Design the lifting point for a motor of up to 75 kg; one goes on each side, 4,000 a year in all.

- It mounts on the housing's flat, vertical side. A horizontal T-slot there takes M6 screws at any place along its length.
- Heights from the slot's centre line: the flat side ends 10 mm up, the motor's top is 43 mm up.
- A terminal box on top begins 18 mm behind the lifting point, and its side lies 2 mm inside the plane of the housing's flat.
- It takes a shackle pin of up to 16 mm, which must be reachable from above.
- Slings run within 20 degrees of upright. If one goes slack, the other lug must hold the whole motor, which then swings until the pull points 45 degrees outwards.
- Oil mist and hose water.

A flat plate is enough, because the housing's side is vertical and the box stays 2 mm inside it. I laser cut the lug from 4 mm S355 and zinc plate it.

The 17 mm eye sits 48 mm above the screws, so its centre is 5 mm above the motor's top and a shackle can reach it. Two M6 screws 47 mm apart stop the lug from turning. The 60 mm foot tapers to 22 mm at the top.

With 75 kg on one lug, the steel beside the eye carries 736 N over 63 mm², or 12 MPa. Bending matters more. When the motor swings on one lug, 736 x sin 45 = 520 N pulls the eye outwards, 48 mm above the screws. Across the two screw holes 46.8 mm of plate remains, and it bends with 520 x 48 / 125 = 200 MPa, against a yield of 355 MPa. All outer corners are rounded by 3 mm.

CAD program (CadQuery, mm):

```python
"""Lifting lug."""

import cadquery as cq

LUG_T = 4
LUG_W = 60
LUG_TOP_W = 22
LUG_FOOT = 8
LUG_H = 64
LUG_EYE = 17
LUG_EYE_H = 48
LUG_SCREW_PITCH = 47
CLEARANCE = {2: 2.4, 3: 3.4, 4: 4.5, 5: 5.5, 6: 6.6}


lug = (
    cq.Workplane("XY")
    .polyline([
        (-LUG_W / 2, -LUG_FOOT), (LUG_W / 2, -LUG_FOOT), (LUG_W / 2, LUG_FOOT), (LUG_TOP_W / 2, LUG_H),
        (-LUG_TOP_W / 2, LUG_H), (-LUG_W / 2, LUG_FOOT),
    ])
    .close()
    .extrude(LUG_T)
    .edges("|Z")
    .fillet(3)
    .faces(">Z")
    .workplane(origin=(0, 0, LUG_T))
    .pushPoints([(0, LUG_EYE_H)])
    .hole(LUG_EYE)
    .faces(">Z")
    .workplane(origin=(0, 0, LUG_T))
    .pushPoints([(-LUG_SCREW_PITCH / 2, 0), (LUG_SCREW_PITCH / 2, 0)])
    .hole(CLEARANCE[6])
)

result = lug
```
